This piece joins a water cannon's pipe to its nozzle and carries two fittings. Datum: the face that the nozzle seats on; "behind" is toward the pipe.
- Pipe: 304, 76 mm outside, 65 mm bore, ending 37 mm behind.
- Nozzle: G2 1/2 female, 96 mm outside. Its first 4.5 mm is a plain 75.4 mm bore for a 70 × 3 O-ring.
- A loose insert in the nozzle, 71.9 mm across, starts 20 mm ahead and must be held there.
- Actuator post: welded on round its 16 mm foot, with a 7.9 mm spigot, 5 mm long, 31 mm behind, 10 degrees round from the side. It takes up to 700 N along the pipe, 97 mm from the pipe's axis.
- Camera bracket: flat, on the opposite side at 180 degrees, two M5 screws 11 and 29 mm behind.
- Water at 8 bar, proof 12.
- 100 a year.

It is turned from 304, like the pipe it is welded to. The pipe sits 3 mm deep in a 76.2 mm socket, and a 64 mm bore carries the water on.

Ahead of the seat come a 70.6 mm neck for the O-ring, then the G2 1/2 thread. In the 75.4 mm bore the neck leaves 2.4 mm for a 3 mm cord, a squeeze of a fifth. The end stands exactly 20 mm ahead, so screwing the nozzle home also traps its insert. At 12 bar the water pulls with 5.4 kN; over the neck's 698 mm² that is 8 MPa.

The body is 94 mm across, thick enough for blind holes. Two flats, 45 mm from the axis, seat the post and the bracket. The post's foot ends 1 mm short of the body's pipe end, which is no room for a 3 mm fillet, and there the 700 N, 52 mm above the flat, bends it hardest, with 36 N m. The body must start 3 mm further back, with its socket 6 mm deep and the pipe where it is; that leaves the weld 4 mm. The M5 holes are 10 mm deep and leave 3 mm to the waterway, less at the drill's point; the post's hole is 6 mm deep. Two holes take a pin spanner for tightening.

CAD program (build123d, mm):

```python
"""Nozzle nipple. z runs toward the nozzle, which seats at z = 168; angles are counted from +x, the side."""

from math import cos, dist, radians, sin
from build123d import *

PIPE_THREAD = (75.18, 2.309)  # G2 1/2
WATERWAY = 65
SOCKET_DEPTH = 3
PIPE_D = 76
NIPPLE_Z = 128
BODY_Z = 168
SPIDER_Z = (188, 208)
NIPPLE_D = 94
NIPPLE_SEAM, NIPPLE_HOLES = 150, (-57, 123)
PUSH_ANGLE = 10
POST_Z = (137, 319)
NIPPLE_FLAT = 45
BRACKET_Z = 148
BRACKET_HOLES = (-9, 9)
LOW = (Align.CENTER, Align.CENTER, Align.MIN)
CUT = Mode.SUBTRACT


def polar(r, angle, centre=(0, 0)):
    return centre[0] + r * cos(radians(angle)), centre[1] + r * sin(radians(angle))


def polygon(points, radius=0, plane=Plane.XY):
    """A closed outline, its corners rounded."""
    turn = sum(a[0] * b[1] - a[1] * b[0] for a, b in zip(points, [*points[1:], points[0]]))
    with BuildSketch(plane) as sketch:
        Polygon(*(points if turn > 0 else points[::-1]), align=None)
        if radius:
            fillet(sketch.vertices(), radius)
    return sketch.sketch


def steps(start, outside, inside=(), edge=0.5):
    """Half section of a round piece. A step is (diameter, to z), a cone (diameter, diameter, to z);
    outer corners get a lead-in chamfer, grooves stay sharp."""
    def side(rows, sign):
        points, z = [], start
        for i, (*d, end) in enumerate(rows):
            sunk = [0 < k < len(rows) - 1 and all(sign * (rows[k][0] - n) < 0 for n in (rows[k - 1][-2], rows[k + 1][0]))
                    for k in (i - 1, i + 1)]
            points += [(d[0] / 2, z, not sunk[0]), (d[-1] / 2, end, not sunk[1])]
            z = end
        return points

    corners = side(outside, 1) + side(inside or [(0, outside[-1][-1])], -1)[::-1]
    corners = [p for i, p in enumerate(corners) if dist(p[:2], corners[i - 1][:2]) > 1e-6]
    points = []
    for i, (r, z, free) in enumerate(corners):
        here, before, after = Vector(r, z), Vector(*corners[i - 1][:2]), Vector(*corners[(i + 1) % len(corners)][:2])
        a, b = here - before, after - here
        if edge and free and r and abs(a.dot(b)) < 1e-6 and a.cross(b).Z > 0 and min(a.length, b.length) > 0.45:
            c = min(edge, 0.4 * min(a.length, b.length))
            points += [tuple(here - a.normalized() * c)[:2], tuple(here + b.normalized() * c)[:2]]
        elif (r or max(before.X, after.X)) and abs(a.cross(b).Z) > 1e-9:
            points.append((r, z))
    return polygon(points, plane=Plane.XZ)


def at(origin, z=(0, 0, 1), x=None):
    """A place whose z axis points along z."""
    return Plane(origin, x or ((0, 1, 0) if abs(z[0]) > 0.9 else (1, 0, 0)), z).location


def radial(r, z, angle=PUSH_ANGLE):
    """A place on the nipple whose z axis points outward and whose x axis points along the waterway."""
    return at((*polar(r, angle), z), (*polar(1, angle), 0), (0, 0, 1))


def nipple_section():
    return steps(NIPPLE_Z, [(NIPPLE_D, NIPPLE_SEAM), (NIPPLE_D - 1.6, NIPPLE_SEAM + 1.5), (NIPPLE_D, BODY_Z), (70.6, BODY_Z + 4),
                            (PIPE_THREAD[0], SPIDER_Z[0] - 2), (PIPE_THREAD[0], 71.2, SPIDER_Z[0])],
                 [(PIPE_D + 0.2, NIPPLE_Z + SOCKET_DEPTH), (WATERWAY - 1, SPIDER_Z[0])])


with BuildPart() as nipple:
    revolve(nipple_section(), Axis.Z)
    for angle in (PUSH_ANGLE, 180):
        with Locations(radial(NIPPLE_FLAT, BRACKET_Z, angle)):
            Box(60, 40, 5, align=LOW, mode=CUT)
    with Locations(radial(NIPPLE_FLAT, POST_Z[0])):
        Hole(4, 6)
    with Locations([radial(NIPPLE_FLAT, BRACKET_Z + z, 180) for z in BRACKET_HOLES]):
        Hole(2.5, 10)
    with Locations([radial(NIPPLE_D / 2, NIPPLE_SEAM - 8, a) for a in NIPPLE_HOLES]):  # for a pin spanner
        Hole(3, 5)

result = nipple.part
```
